- Joins a lathe's gearbox shaft to its feed rod, and must let the rod slip when the carriage is blocked, at about 1.8 N m. Afterwards it must drive again without new parts.
- Datum: the end of the gearbox shaft, 20 mm diameter, which may be cross-drilled.
- The rod begins 2 mm further on with a shank of 15.95 mm, 22 mm long. The shank has two opposite dimples, 4 mm wide and 2 mm deep, 13 mm from the datum.
- Room: from 18 mm before the datum to 25 mm after it, and 48 mm all round the axis, but only 29 mm up to 12 mm before the datum, where screw heads stand. A hood covers it, but the operator's sleeve may come near when it is off.
- Dry, some oil mist; 300 a year.

A shear pin would need replacing after every overload, so the rod is driven by two spring-loaded balls that drop into its dimples. Bought M8 ball plungers of up to 65 N do this. Their springs give 38 N with the ball out and 65 N with it pressed right in. The dimple's edge falls away round the shank, so the 4.5 mm ball climbs it at 48 degrees at most. There the spring gives 43 N and the ball's middle is 9.3 mm from the axis, so 2 x 43 N x 1.1 x 9.3 mm gives about 0.9 N m. Friction of 0.1 on oily steel brings that to about 1.2 N m, which misses 1.8 N m. Two more plungers are needed, midway between these two, and two more dimples in the rod. Four balls give about 1.8 N m before friction and 2.4 N m with it, and backing the plungers out a little lowers that. The exact slip torque is to be set on test.

The body is a C45 sleeve, turned and blackened, 41 mm long. One end is bored 20 mm for the gearbox shaft, the other 16 mm, in which the rod's shank can turn.

Two outside diameters keep everything below the surface. The plungers are 16 mm long and start at the shank, so that end is 50 mm across. A 4 x 40 mm cross pin fixes the sleeve on the gearbox shaft, and there 40 mm is enough. Nothing stands out to catch a sleeve.

The part in build123d (millimetres):

```python
"""Feed coupling.

z = 0 is its end on the gearbox shaft, 17 mm before the datum, and z points to the feed rod.
The X values are places along the lathe, where the datum lies at 558.
"""

from build123d import *

RIGHT = (1, 0, 0)
REAR = (0, 1, 0)
UP = (0, 0, 1)
ADD, CUT = Mode.ADD, Mode.SUBTRACT


def about(middle, size):
    return middle - size / 2, middle + size / 2


def mid(span):
    return sum(span) / 2


def size(span):
    return span[1] - span[0]


ROD_START = 541
FEED_ROD_START = 560
COUPLING_X, COUPLING_PIN_X, SAFETY_X, SAFETY_D, SAFETY_BALLS = (ROD_START, 582), 549, 571, 16, (60, 240)  # is to slip at 1.8 N m, 4000 N on the carriage
FEED_SPIN = 88


def plane(axis, at):
    return {"x": Plane.YZ.offset(at), "y": Plane.XZ.offset(-at), "z": Plane.XY.offset(at)}[axis]


def outline(points):
    """A polygon; a third number rounds that corner."""
    with BuildSketch() as sketch:
        Polygon(*[p[:2] for p in points], align=None)
        for u, v, radius in (p for p in points if len(p) == 3):
            fillet(sketch.vertices().sort_by_distance((u, v, 0))[0], radius)
    return sketch.sketch


def push(sketch, axis, span, mode=ADD):
    extrude(plane(axis, min(span)) * sketch, amount=abs(size(span)), dir={"x": RIGHT, "y": REAR, "z": UP}[axis], mode=mode)


def boss(axis, span, spots, d, mode=ADD):
    with BuildSketch() as sketch:
        with Locations(*spots):
            Circle(d / 2)
    push(sketch.sketch, axis, span, mode)


def drill(axis, span, spots, d):
    boss(axis, span, spots, d, CUT)


def radial(d, span, angle, z=0, mode=CUT):
    """A hole or barrel across z, between two radii."""
    with Locations(Rot(0, 0, angle) * Pos(mid(span), 0, z) * Rot(0, 90, 0)):
        Cylinder(d / 2, size(span), mode=mode)


def turned(points, mode=ADD):
    revolve(Plane.XZ * outline(points), Axis.Z, mode=mode)


def stepped(start, *steps, bore=0, edge=0.5):
    """A shaft or hub along z: each step is (diameter, where it ends); both ends are chamfered."""
    points, z = [], start
    for d, end in steps:
        points += [(d / 2, z), (d / 2, end)]
        z = end
    (first, _), (last, _) = points[0], points[-1]
    turned([(bore / 2, start), (first - edge, start), (first, start + edge), *points[1:-1], (last, z - edge), (last - edge, z), (bore / 2, z)])


AXIS = [(0, 0)]

rod, long = FEED_ROD_START - 1 - COUPLING_X[0], size(COUPLING_X)
with BuildPart() as sleeve:
    stepped(0, (40, rod), (50, long), bore=SAFETY_D)
    drill("z", (0, rod), AXIS, 20)
    radial(4, about(0, 42), FEED_SPIN + 90, COUPLING_PIN_X - COUPLING_X[0])
    for angle in SAFETY_BALLS:
        radial(8, (0, 26), angle, SAFETY_X - COUPLING_X[0])

result = sleeve.part
```
